- Lower half and lid of a hot-air brush's handle; 200,000 a year.
- Datum: handle axis, on the split plane; stations run back from the grip's front end.
- Support flange: 41.4 mm across, 2.2 to 7.6. Its two 2.1 mm ears lie on the split plane at the first screws. The support's nose, 39.7 mm across, lies ahead of the flange.
- Six 2.2 × 9.5 mm screws into the upper shell, at x/station: ±18.4/14, ±17/97, −12/196.9, 12/204.5.
- Heater sleeve: 29 mm across, axis 3 mm below datum, 6 to 89, at 110 °C. Cool air must pass under it.
- Fan housing: 45 mm across, 133 to 163; air inlet behind it 33 mm.
- Foam filter: 41 mm bore, from 171; air enters through it.
- Cord swivel: 10 mm across. Its 14 mm flange ends at 220.3 and pulls back with 60 N. Its two bare mains contacts lie at 193 to 208.5, with a 6 mm neck between them at 198.5 to 201.5.
- Upper shell's barriers beside the contacts: 1.2 mm thick, at x ±17.5, down to 3.5 mm below the split plane.
- Fascia's rear ring: 52.2 mm bore, 165 to 169.8, open underneath over a width of 42.8 mm; this shell fills the gap.
- Intake cover: over the filter, from 170, put on from behind. A quarter turn locks it in front of a 5 mm wide lug on each shell, at 220, that reaches 13 mm from the axis.
- Front trim ring: 42.1 mm bore, −3.4 to 0, pushed on from the front.
- Handle at most 62 mm thick. Mains inside.

This is a mains enclosure with many seats, so I mould it in flame-retardant polycarbonate with a 2.2 mm wall.

Cross ribs hold heater and fan housing without thick sections. They are 1.2 mm thick at the rim and, with their draft, 1.7 mm at the bottom; that is three quarters of the wall, so faint sink marks may show there. Two 8 mm windows in the rear heater rib let cool air sweep the underside of the grip.

The screw heads sit 2.5 mm below the split plane, in 4.6 mm wells that open outward. Along the rim a lip 1 mm thick and 1.2 mm high laps into the other shell, which limits air leaks.

Under the filter the shell narrows to a cage with eight slots, 3.4 mm wide, on both sides of a spine. Slots, wells and ribs all follow the mould's opening, so a two-plate mould is enough.

The swivel's flange bears on a ring between 10.4 and 14 mm across, shared by both shells: 60 N / 69 mm² = 0.9 MPa. A small barb holds the front ring.

The model, in CadQuery:

```python
"""Lower shell. z runs back along the axis from the brush's tip, so the brief's station 0 is z = 139; y is up."""

from math import cos, radians, sin, tan
import cadquery as cq

PLAY = 0.2  # between mouldings that move
DRAFT = 0.6
SLOPE = tan(radians(DRAFT))
RING_Z = 135.6
RING_SEAT_R = 21
RING_BARB = 0.55
BARB_L = 1.3
BARB_W = 9
NOSE_Z, NOSE_R = 120.6, 19.65
NOSE_FLANGE_Z, NOSE_FLANGE_R, NOSE_END_Z = 141.2, 20.7, 146.6
EAR_T = 2.1
SHELL_Z, BAND_Z, INTAKE_Z = 139, 304, 309
NECK_R, TAIL_R = 22.8, 27.8
BELLY = [(SHELL_Z, 0), (257, -1.4), (270, -0.6), (277, 0.7), (290, 0.9), (BAND_Z, 0.7)]  # the underside, out from the cone
WALL, WEB, ROOM_END_Z, LAP_Z = 2.2, 1.2, 302.6, 157.5
BAND_SEAT_R, BAND_BORE_R, BAND_GAP_X, INLET_R = 26.1, 24.3, 21.4, 16
CAGE_Z, CAGE_END_Z, CAGE_R, CAGE_WALL = 310.4, 351.5, 21, 2
CAGE_SLOT_ZS, CAGE_SLOT_W, CAGE_SLOT_Y = [312.6 + 5 * k for k in range(4)], 3.4, 6.5
CHAMBER_Z, BARRIER_X, BARRIER_H = 330.8, 16.9, 3.5  # walls round the swivel's contacts
BOSS_R, END_Z = 10, 362
NECK_SCREW_X, NECK_SCREW_Z, SHELL_SCREW_Y = 18.4, 153, -2.5
NECK_SCREWS = [(-NECK_SCREW_X, NECK_SCREW_Z), (NECK_SCREW_X, NECK_SCREW_Z)]
GRIP_SCREWS, CAGE_SCREWS = [(-17, 236), (17, 236)], [(-12, 335.9), (12, 343.5)]  # x, z
SHELL_SCREWS = NECK_SCREWS + GRIP_SCREWS + CAGE_SCREWS
CLEAR_D = 2.4
WELL_D = 4.6
HEATER_Y = -3
HEATER_END_Z = 228
HEATER_R = 14.5
BLEED = 0.5
FAN_Z = 286
CUP_L = 14
SHROUD_L = 30
SHROUD_R = 22.45
SHROUD_BORE_R = 21.15
SHROUD_Z = FAN_Z - CUP_L
INTAKE_END_Z = 360.7
LUG_Z = 359
LUG_R = 13
LUG_W = 5
SWIVEL_Z = 340.5
SWIVEL_R = 5
SWIVEL_NOSE = 3
SWIVEL_NOSE_R = 3
SWIVEL_FLANGE, SWIVEL_FLANGE_R, SWIVEL_FLANGE_T = 16.9, 7, 1.9


def turned(*points):
    """A solid of revolution about z through the points (r, z)."""
    return cq.Workplane("XZ").polyline(points).close().revolve(360, (0, 0, 0), (0, 1, 0))


def core(*points):
    """The same, filled to the axis."""
    return turned((0, points[0][1]), *points, (0, points[-1][1]))


def level(y, x=0, z=0):
    """A plane that faces up; its own x runs along the axis."""
    return cq.Plane(origin=(x, y, z), xDir=(0, 0, 1), normal=(0, 1, 0))


def post(x, z, y0, y1, d, draft=DRAFT):
    """An upright boss or hole, d across at y0, that widens toward y1."""
    rise = abs(y1 - y0) * tan(radians(draft))
    return (
        cq.Workplane("YZ", origin=(x, 0, z))
        .polyline([(y0, 0), (y0, d / 2), (y1, d / 2 + rise), (y1, 0)])
        .close()
        .revolve(360, (0, 0, 0), (1, 0, 0))
    )


def block(x, z, y0, y1, long, wide, draft=DRAFT):
    """An upright wall or opening, long along the axis and wide across it at y0, that grows toward y1."""
    growth = 2 * abs(y1 - y0) * tan(radians(draft))
    return (
        cq.Workplane(level(y0, x, z))
        .rect(long, wide)
        .workplane(offset=y1 - y0)
        .rect(long + growth, wide + growth)
        .loft(ruled=True)
    )


def handle_r(z):
    return NECK_R + (TAIL_R - NECK_R) * (z - SHELL_Z) / (BAND_Z - SHELL_Z)


def nose_seat():
    """The outside of the nose, on which the shells close without play."""
    return core((NOSE_R - 0.4, NOSE_Z), (NOSE_R, NOSE_Z + 1), (NOSE_R + 0.22, NOSE_FLANGE_Z), (NOSE_FLANGE_R, NOSE_FLANGE_Z), (NOSE_FLANGE_R - 0.06, NOSE_END_Z))


def belly(z):
    (z0, a), (z1, b) = next(pair for pair in zip(BELLY, BELLY[1:]) if z <= pair[1][0] + 1e-6)
    return a + (b - a) * (z - z0) / (z1 - z0)


def hull(inset=0, z0=SHELL_Z, z1=BAND_Z):
    """The lower half of the handle, solid."""
    sections = []
    for z in [z0 + (z1 - z0) * k / 22 for k in range(23)]:
        rs = {a: handle_r(z) - inset + belly(z) * sin(radians(2 * min(a, 180 - a, 45))) ** 2 for a in range(0, 181, 18)}
        points = [cq.Vector(r * cos(radians(a)), -r * sin(radians(a)), z) for a, r in rs.items()]
        sections.append(cq.Wire.assembleEdges([cq.Edge.makeSpline(points), cq.Edge.makeLine(points[-1], points[0])]))
    return cq.Workplane(obj=cq.Solid.makeLoft(sections))


def in_wall():
    """Ribs and bosses end on this, inside the wall."""
    return hull(WALL - 0.3, SHELL_Z + 1, ROOM_END_Z + 0.7)


def bulkhead(z, r, y=0):
    """A thin cross rib with a round opening, its middle at y."""
    opening = cq.Workplane("XY", origin=(0, 0, z)).moveTo(0, y).circle(r).extrude(3, both=True)
    if y < 0:  # it opens toward the rim
        opening = opening.polyline([(-r, y), (r, y), (r + 0.1, 0), (-r - 0.1, 0)]).close().extrude(3, both=True)
    return block(0, z, 0, -30, WEB, 60).cut(opening)


def notch(x, z, long, wide, high):
    """A drafted opening in a rib, from the rim up (or down) to high."""
    return block(x, z, 0, high, long, wide, -DRAFT)


def cage_slots():
    """The inner guard's slots, on both sides of a spine"""
    return [block(s * (CAGE_R / 2 + 1.2), z, -CAGE_SLOT_Y, -(CAGE_R + 1), CAGE_SLOT_W, CAGE_R) for s in (-1, 1) for z in CAGE_SLOT_ZS]


def make_half_shell():
    """Front spigot, bulkheads, fan inlet, intake cage and swivel socket."""
    cage_bore, bearing, stop = CAGE_R - CAGE_WALL, SWIVEL_R + PLAY, WEB / 2 + 0.25
    thrust, front, rear = SWIVEL_Z + SWIVEL_FLANGE + SWIVEL_FLANGE_T + PLAY, NOSE_END_Z + stop, HEATER_END_Z - 1.1

    ends = core((RING_SEAT_R, RING_Z + 0.1), (RING_SEAT_R, SHELL_Z + 1))
    ends = ends.union(
        core((BAND_SEAT_R, BAND_Z - 1), (BAND_SEAT_R, CAGE_Z - 0.5), (CAGE_R, CAGE_Z), (CAGE_R - 0.4, CAGE_END_Z), (BOSS_R, CAGE_END_Z + 0.7),
             (BOSS_R, END_Z - 0.8), (BOSS_R - 0.7, END_Z - 0.15), (bearing, END_Z))
    )
    lug = cq.Workplane("XY", origin=(0, 0, LUG_Z)).box(LUG_W, 2 * LUG_R, INTAKE_END_Z - LUG_Z - PLAY, centered=(True, True, False))  # twist lock
    lower = cq.Workplane("XY", origin=(0, -40, 0)).box(80, 40, 400, centered=(True, False, False))
    ends = ends.union(lug).intersect(lower)

    ribs = bulkhead(front, HEATER_R + BLEED, HEATER_Y).union(bulkhead(rear, HEATER_R + 0.1, HEATER_Y))
    ribs = ribs.union(bulkhead(SHROUD_Z - stop, SHROUD_BORE_R)).union(bulkhead(SHROUD_Z + SHROUD_L + stop, INLET_R))
    for z in (3.5, SHROUD_L - 4):
        ribs = ribs.union(bulkhead(SHROUD_Z + z, SHROUD_R + z * SLOPE + 0.05))
    for s in (-1, 1):  # for the support flange's ears
        ribs = ribs.cut(notch(s * 17, front, 3, 7.4, -(EAR_T / 2 + 0.15)))
    for x in (-7, 7):  # cool air sweeps the underside of the grip
        ribs = ribs.cut(notch(x, rear, 3, 8.5, -30))
    ribs = ribs.intersect(in_wall())

    # a wall shuts the contacts off from the slots, and a post steadies the swivel between them
    chamber = (
        block(0, SWIVEL_Z - SWIVEL_NOSE / 2, 0, -CAGE_R, 1.6, 10)
        .cut(core((SWIVEL_NOSE_R + 0.15, CAGE_Z), (SWIVEL_NOSE_R + 0.15, SWIVEL_Z)))
        .union(block(0, CHAMBER_Z, 0, -CAGE_R, WEB, 2 * CAGE_R))
        .intersect(cage())
    )

    shell = (
        hull()
        .cut(turned((BAND_SEAT_R - 1, BAND_Z + 0.05), (30, BAND_Z - 0.25), (30, BAND_Z + 1)))  # draft on the rear shoulder
        .union(ends)
        .cut(nose_seat())
        .cut(hull(WALL, NOSE_END_Z - 0.5, ROOM_END_Z))
        .union(ribs)
        .cut(core((INLET_R + 0.5, ROOM_END_Z - 2), (INLET_R + 0.5, BAND_Z - 0.2), (BAND_BORE_R, BAND_Z + 0.5), (BAND_BORE_R, CAGE_Z - 2.2), (cage_bore, CAGE_Z - 1.8),
                  (cage_bore - 0.4, CAGE_END_Z - 2), (bearing, CAGE_END_Z - 1.3), (bearing, CAGE_END_Z + 0.8), (SWIVEL_FLANGE_R + 1.2, CAGE_END_Z + 1), (SWIVEL_FLANGE_R + 0.6, thrust - 0.1),
                  (bearing, thrust), (bearing, END_Z)))
    )
    for slot in cage_slots():
        shell = shell.cut(slot)
    return shell.union(chamber).union(barb(RING_SEAT_R, RING_BARB, RING_Z + 0.1))


def barb(r, high, z):
    """A catch for a ring that is pushed on."""
    catch = turned((r - 0.5, z), (r, z), (r + high, z + BARB_L - 0.3), (r + high, z + BARB_L), (r - 0.5, z + BARB_L))
    return catch.intersect(cq.Workplane("XY", origin=(0, -r, z)).box(BARB_W, 10, 10))


def lap(inner, outer, high, z0, z1):
    """Strips along both edges of a shell, between two insets from its outside."""
    return (
        cq.Workplane(level(0))
        .polyline([(z0, handle_r(z0) - inner), (z1, handle_r(z1) - inner), (z1, handle_r(z1) - outer), (z0, handle_r(z0) - outer)])
        .close()
        .extrude(high)
        .mirror("YZ", (0, 0, 0), union=True)
    )


def cage():
    return core((CAGE_R - CAGE_WALL / 2, CAGE_Z), (CAGE_R - CAGE_WALL / 2, CAGE_END_Z))


def band_pad(r, x, z0, z1):
    """It fills the gap in the fascia's ring"""
    return core((r, z0), (r, z1)).intersect(block(0, BAND_Z, 0, -30, 20, 2 * x, -DRAFT))


shell = make_half_shell()
shell = shell.union(
    band_pad(TAIL_R, BAND_GAP_X, BAND_Z - 0.5, INTAKE_Z - PLAY)
    .cut(core((BAND_SEAT_R - 0.5, BAND_Z - 1), (BAND_SEAT_R - 0.5, INTAKE_Z)))
)
shell = shell.cut(band_pad(TAIL_R - WALL, BAND_GAP_X - WALL, BAND_Z + 0.7, INTAKE_Z - PLAY - 1.6))
for screws, top, bounds in ((NECK_SCREWS, -EAR_T / 2, in_wall()), (GRIP_SCREWS, 0, in_wall()), (CAGE_SCREWS, 0, cage())):
    for x, z in screws:
        shell = shell.union(post(x, z, top, -30, WELL_D + 2.2).intersect(bounds))
for x, z in SHELL_SCREWS:
    shell = shell.cut(post(x, z, SHELL_SCREW_Y, -30, WELL_D).union(post(x, z, 0, -5, CLEAR_D, 0)))
for s in (-1, 1):  # for the upper shell's barriers
    shell = shell.cut(notch(s * (BARRIER_X + 0.6), CHAMBER_Z, 3, 1.6, -BARRIER_H - PLAY))
shell = shell.union(lap(WALL - 0.05, 1.15, 1.2, LAP_Z, ROOM_END_Z - 3.5))

result = shell
```
